This gear takes the torque from the motor that turns a welding robot on its base. The motor stands upright with its shaft down: 16 mm in diameter, 35 mm long, with a 5 mm key. It gives 2.39 N m continuously and 7.1 N m at peak, in both directions, at up to 4,500 rpm.

The driven gear has 80 teeth of module 2 at 20°, and its axis is 100 mm away. Measured down from the motor's flange face, its teeth lie between 20 and 34 mm. Motor and gear go in together from above, through a 62 mm hole. The motor's pilot stands 3 mm out of its flange.

The teeth run in grease. The gear must not creep along the shaft, and lost motion shows in the weld. We build 1,200 robots a year.

An axis distance of 100 mm with 80 teeth of module 2 leaves 20 teeth, a step of 4 to 1. The tip diameter is 44 mm, so the gear passes the 62 mm hole.

At peak the tooth force is 7.1 / 0.02 = 355 N, which is small. Wear over many reversals matters more, so I hob the teeth in 16MnCr5, case-harden them and grind the bore. The teeth are 17 mm wide against the mate's 14, and overlap it at both ends. They are thinned by 0.12 mm for running clearance.

A 34 mm hub brings the length to 30 mm. It is smaller than the 35 mm root circle, so the hob runs out freely above it. The broached keyway carries the torque. An M5 set screw through the hub, a quarter turn from the key, stops the gear from creeping.

The part in CadQuery (millimetres):

```python
"""Turn pinion.

z = 0 is the toothed end, flush with the end of the motor's shaft, 35 mm below the motor's flange face; z rises toward the motor.
"""

import math
import cadquery as cq

LEAD = 0.5


def polar(radius, angle):
    return radius * math.cos(math.radians(angle)), radius * math.sin(math.radians(angle))


def backlash(module):
    return 0.06 * module


def tooth_gap(module, teeth, width):
    """One involute gap of a spur gear, 20 degrees, centred on +x."""
    pitch_r = module * teeth / 2
    base_r, root_r, over_r = pitch_r * math.cos(math.radians(20)), pitch_r - 1.25 * module, pitch_r + 1.2 * module

    def unrolled(r):
        a = math.acos(min(base_r / r, 1))
        return math.tan(a) - a

    def half(r):
        return math.degrees((math.pi * module / 2 + backlash(module)) / (2 * pitch_r) + unrolled(r) - unrolled(pitch_r))

    radii = (root_r, base_r, (base_r + over_r) / 2, over_r)
    left, right = [[polar(r, side * half(r)) for r in radii] for side in (1, -1)]
    return (
        cq.Workplane("XY")
        .moveTo(*right[0])
        .lineTo(*right[1])
        .threePointArc(right[2], right[3])
        .lineTo(*left[3])
        .threePointArc(left[2], left[1])
        .lineTo(*left[0])
        .close()
        .extrude(width)
    )


SERVO_SHAFT, SERVO_KEY = 16, 5
PINION_MODULE, PINION_TEETH, PINION_WIDTH = 2, 20, 17
PINION_HUB, PINION_SET = 34, 24
PINION_LENGTH = 30
PINION_KEYWAY = SERVO_SHAFT / 2 + 2.3  # DIN 6885
PINION_SCREW = 5

tip_r = PINION_MODULE * (PINION_TEETH + 2) / 2
hub_r = PINION_HUB / 2
bore_r = SERVO_SHAFT / 2

# The turned blank, with a lead-in on each edge that stands out
pinion = (
    cq.Workplane("XZ")
    .polyline([
        (tip_r - LEAD, 0),
        (tip_r, LEAD),
        (tip_r, PINION_WIDTH - LEAD),
        (tip_r - LEAD, PINION_WIDTH),
        (hub_r, PINION_WIDTH),
        (hub_r, PINION_LENGTH - LEAD),
        (hub_r - LEAD, PINION_LENGTH),
        (bore_r + LEAD, PINION_LENGTH),
        (bore_r, PINION_LENGTH - LEAD),
        (bore_r, LEAD),
        (bore_r + LEAD, 0),
    ])
    .close()
    .revolve(360, (0, 0), (0, 1))
)

# Set screw, from the hub's +y side into the bore
set_screw = (
    cq.Workplane("XZ", origin=(0, hub_r + 0.5, PINION_SET))
    .circle(PINION_SCREW / 2)
    .extrude(11)
)
keyway = cq.Workplane("XY").box(PINION_KEYWAY, SERVO_KEY, PINION_LENGTH, centered=(False, True, False))
pinion = pinion.cut(set_screw).cut(keyway)

# Teeth, with one on +x
gap = tooth_gap(PINION_MODULE, PINION_TEETH, PINION_WIDTH)
for k in range(PINION_TEETH):
    pinion = pinion.cut(gap.rotate((0, 0, 0), (0, 0, 1), 360 * (k + 0.5) / PINION_TEETH))

result = pinion
```
